- The last link but one of a welding robot: it swings ±130° in a fork and houses the motor that twists the tool.
- Datum: wrist centre; x forward, y along the swing axis.
- Drive side: a reducer's output, 46 mm across, face at y = -30, with eight M3 threads on a 26 mm circle and two 4 mm pin holes on a 32 mm circle.
- Other side: a hollow pivot on a face at y = 32; 34 mm spigot, 3 mm long, four M3 screws on a 41 mm circle.
- Front: a housing at x = 49, 74 mm outside, 70 mm register, eight M3 screws on a 62 mm circle, and on the same circle, at z = 31, a 3 mm pin that stands out 5 mm.
- Motor: 40 mm square, reaching 98 mm back from x = 49; leads leave its +y side.
- Room: cheeks at y = ±39.5, or ±34 near the axis; 84 mm to the rear.
- Zero mark: a 3 mm blade at z = 0 joins a slot in the front edge of the +y cheek to one in the hand's rim.
- Load: 43 N·m peak, and 6 kg at x = 210.
- 300 a year.

The hand is a box round a motor with three precise faces. I sand cast it in A356 round one core and mill it from the front and both sides. That is light, and needs no costly tool.

The pocket is 43 mm square with walls of about 5 mm. The tail ends at x = -56 with rounded corners, so it swings well inside the 84 mm. A 16 mm wide channel on the +y side gives the leads 8 mm beside the motor, and leads them to the pivot.

The reducer's screws can only be reached through the pivot's hole. A 33 mm bore runs from there to a 4.5 mm web on the drive side, under the heads' steel disc.

Eight M3 screws hold the peak torque by friction, but not by much, so two pins back them up. Alone they would carry 43 / (2 × 0.016) = 1,344 N each, or 84 MPa on 4 x 4 mm of aluminium.

CAD program (CadQuery, mm):

```python
"""Hand. J5 is the axis that it swings about, y; J6 is the tool's, x."""

import math
import cadquery as cq

M3_PITCH, M3_TAP_DRILL, M3_CLEAR = 0.5, 2.5, 3.4
STOCK = 3  # machining allowance on castings
DRAFT = 1.5
LEAD = 0.5  # lead-in chamfer of seats and spigots
WIDE_PLAY = 0.12
ZERO_KEY = 3

LEAD_OUTLET_W = 12
J5_OUT_D, J5_OUT_PCD, J5_OUT_COUNT = 46, 26, 8
J6_PCD, J6_COUNT, J6_START = 62, 8, 22.5
OUT_PILOT = 2
WRIST_DOWEL_D = 3
J5_DOWEL_D = 4
J5_DOWEL_PCD = 32

ZERO_SLOT_L = 6
HAND_SIDE, HAND_HALF, HAND_TAIL, HAND_POCKET, HAND_PAD = 32, 26.5, -56, 43, 50
HEAD_D = 74
HEAD_X = 49
HEAD_SPIGOT = 70
HAND_WEB = 4.5
HAND_HEADS = 33
HAND_WALL = HAND_SIDE - HAND_POCKET / 2
PIVOT_SPIGOT = 34
PIVOT_DEPTH = 13
PIVOT_PCD = 41
CHANNEL_W, CHANNEL_Y, CHANNEL_END = LEAD_OUTLET_W + 4, 28, -14  # the J6 motor's leads lie flat in it, ahead of their outlet, and are drawn out by the pivot
HEAD_THREAD = 10

HAND_NEAR = cq.Workplane("XZ", origin=(0, -HAND_SIDE, 0))
HAND_FAR = cq.Workplane("ZX", origin=(0, HAND_SIDE, 0))
HAND_FRONT = cq.Workplane("YZ", origin=(HEAD_X, 0, 0))
J5_OUTPUT = cq.Workplane("XZ", origin=(0, OUT_PILOT - HAND_SIDE, 0))


def turned(axis_end, *points):
    """A half section in x and y, revolved about the axis from the origin to axis_end."""
    return cq.Workplane("XY").polyline(points).close().revolve(360, (0, 0, 0), axis_end)


def hand_pattern():
    length = HEAD_X - 6 - HAND_TAIL
    plan = (
        cq.Sketch()
        .push([(HAND_TAIL + length / 2, 0)])
        .rect(length, 2 * HAND_HALF + 1)
        .reset()
        .vertices("<X")
        .fillet(8)
    )
    # a cast boss under a machined face, with its draft
    slope = math.tan(math.radians(2 * DRAFT))
    foot, top = HAND_PAD / 2 + (9 + STOCK) * slope, HAND_PAD / 2 + STOCK * slope
    pad = turned((0, 1, 0), (0, 9 - HAND_SIDE), (foot, 9 - HAND_SIDE), (top, -HAND_SIDE), (0, -HAND_SIDE))
    half = (
        cq.Workplane("XZ")
        .placeSketch(plan)
        .extrude(HAND_HALF, taper=1)
        .faces("<Y")
        .edges()
        .fillet(6)
        .union(pad)
        .edges(cq.selectors.BoxSelector((-28, -28, -28), (28, -10, 28), boundingbox=True))  # around the pad's foot
        .fillet(2)
    )
    spigot = (HEAD_SPIGOT - WIDE_PLAY) / 2
    head = turned(
        (1, 0, 0),
        (37, 0),
        (38, 26),
        (44, HEAD_D / 2),
        (HEAD_X - STOCK, HEAD_D / 2),
        (HEAD_X - STOCK, spigot),
        (HEAD_X, spigot),
        (HEAD_X, 0),
    )
    # the channel's back
    back = (
        cq.Workplane("XZ", origin=(29, HAND_SIDE, 0))
        .placeSketch(cq.Sketch().rect(28, CHANNEL_W + 6).vertices().fillet(3))
        .extrude(7, taper=-20)
    )
    return half.mirror("XZ", union=True).union(head).union(back)


def hand_room():
    """Takes the J6 motor."""
    pocket = (
        cq.Workplane("YZ", origin=(HAND_TAIL + 5.5, 0, 0))
        .rect(HAND_POCKET, HAND_POCKET)
        .extrude(130)
        .edges("|X")
        .fillet(4)
        .faces("<X")
        .edges()
        .fillet(2)
    )
    channel = (
        cq.Workplane("YZ", origin=(CHANNEL_END, CHANNEL_Y / 2, 0))
        .rect(CHANNEL_Y, CHANNEL_W)
        .extrude(HAND_TAIL + 135.5 - CHANNEL_END)
        .edges("|X")
        .fillet(2)
    )
    return pocket.union(channel)


# bores that fit, with their lead-ins
output_seat = turned(
    (0, 1, 0),
    (0, -HAND_SIDE),
    (J5_OUT_D / 2 + LEAD, -HAND_SIDE),
    (J5_OUT_D / 2, LEAD - HAND_SIDE),
    (J5_OUT_D / 2, OUT_PILOT - HAND_SIDE),
    (0, OUT_PILOT - HAND_SIDE),
)
web_y = OUT_PILOT + HAND_WEB - HAND_SIDE
pivot_seat = turned(
    (0, 1, 0),
    (0, HAND_SIDE),
    (PIVOT_SPIGOT / 2 + LEAD, HAND_SIDE),
    (PIVOT_SPIGOT / 2, HAND_SIDE - LEAD),
    (PIVOT_SPIGOT / 2, HAND_SIDE - PIVOT_DEPTH),
    (HAND_HEADS / 2, HAND_SIDE - PIVOT_DEPTH),
    (HAND_HEADS / 2, web_y),
    (0, web_y),
)

# half of the wrist axis's zero mark: a slot that runs out along x
zero_slot = cq.Workplane("XY", origin=(HEAD_X - STOCK - ZERO_KEY / 2, HEAD_SPIGOT / 2 + 0.2, 0)).box(
    2 * ZERO_KEY, ZERO_SLOT_L, ZERO_KEY, centered=(True, False, True)
)

hand = hand_pattern().cut(hand_room()).cut(output_seat).cut(pivot_seat).cut(zero_slot)

hand = (
    hand.copyWorkplane(HAND_NEAR)
    .polarArray(J5_OUT_PCD / 2, 0, 360, J5_OUT_COUNT)
    .hole(M3_CLEAR, HAND_WALL)
    # diamond pins: the pilot centres, and they carry J5's peak torque without the screws' friction
    .copyWorkplane(J5_OUTPUT)
    .polarArray(J5_DOWEL_PCD / 2, -180 / J5_OUT_COUNT, 360, 2)
    .hole(J5_DOWEL_D, HAND_WALL)
    .copyWorkplane(HAND_FAR)
    .polarArray(PIVOT_PCD / 2, 45, 360, 4)
    .hole(3, PIVOT_DEPTH)
    .copyWorkplane(HAND_FRONT)
    .polarArray(J6_PCD / 2, J6_START, 360, J6_COUNT)
    .hole(3, HEAD_THREAD)
    .copyWorkplane(HAND_FRONT)
    .polarArray(J6_PCD / 2, J6_START, 360, J6_COUNT)
    .hole(M3_TAP_DRILL, HEAD_THREAD + 3 * M3_PITCH)
    .copyWorkplane(HAND_FRONT)
    .pushPoints([(0, J6_PCD / 2)])
    .hole(WRIST_DOWEL_D, HEAD_THREAD)
)

result = hand
```
